This is the piece that enters the trolley and pulls it. It slides upright through 50 mm, many times a shift, in a plain bearing for 25 mm shafts.

All heights are above the floor, with the pin raised. The bearing reaches from 207 to 265 mm. A block 25 mm high, with its underside at 147 mm, grips the lower end with an M8 set screw. The trolley's slot begins at 300 mm and is 30 mm long in the direction of travel. The pin must reach in by at least 20 mm. Lowered, it may not stand above 280 mm.

The pull can be 720 N either way. The vehicle creeps under the slot while springs push the pin up, so it should find its way in when it is a few millimetres off. Dry, dusty halls; 400 a year.

Hardened, ground and chromed shafting comes at 25 mm ready to run in a plain bearing, so I buy the surface and only cut, face and chamfer. No shoulder, groove or cross hole is needed, as the block grips the plain shaft.

The length is 178 mm, from the block's underside at 147 to 325 mm. Raised, the pin reaches 25 mm into the slot. Lowered by 50 mm it ends at 275 mm, clear of the trolley.

Strength doesn't decide the diameter. With 720 N at the very tip, 60 mm above the bearing, the pin sees 43 N m, or 28 MPa.

The upper end has a 4 mm chamfer, which leaves a 17 mm tip. It enters the 30 mm slot when it is up to 6.5 mm off the middle, and rises fully once the creeping vehicle has brought it within 2.5 mm. Below the chamfer 21 mm of full diameter still bear on the slot. The lower end is only broken by 0.5 mm.

The model, in build123d:

```python
"""Tow pin. Its lower end is on z = 0, which lies 147 mm above the floor with the pin raised."""

from build123d import *

PIN_D = 25
PIN_L = 178
TOW_PIN = [(PIN_D / 2 - 0.5, 0), (PIN_D / 2, 0.5), (PIN_D / 2, PIN_L - 4), (PIN_D / 2 - 4, PIN_L)]


def outline(points, r=0):
    """A polygon whose corners are rounded by r, or by a corner's own third number."""
    with BuildSketch() as shape:
        Polygon(*[p[:2] for p in points], align=None)
        for p in points:
            if radius := (p[2] if len(p) > 2 else r):
                fillet(shape.vertices().sort_by_distance((*p[:2], 0))[0], radius)
    face = shape.sketch.face()
    return face if face.normal_at().Z > 0 else -face


def section(outside, bore=None):
    """Half the section of a round piece, to be revolved about Z."""
    inside = bore or [(0, outside[0][1]), (0, outside[-1][1])]
    return Plane.XZ * outline([*outside, *inside[::-1]])


with BuildPart() as pin:
    revolve(section(TOW_PIN), Axis.Z)

result = pin.part
```
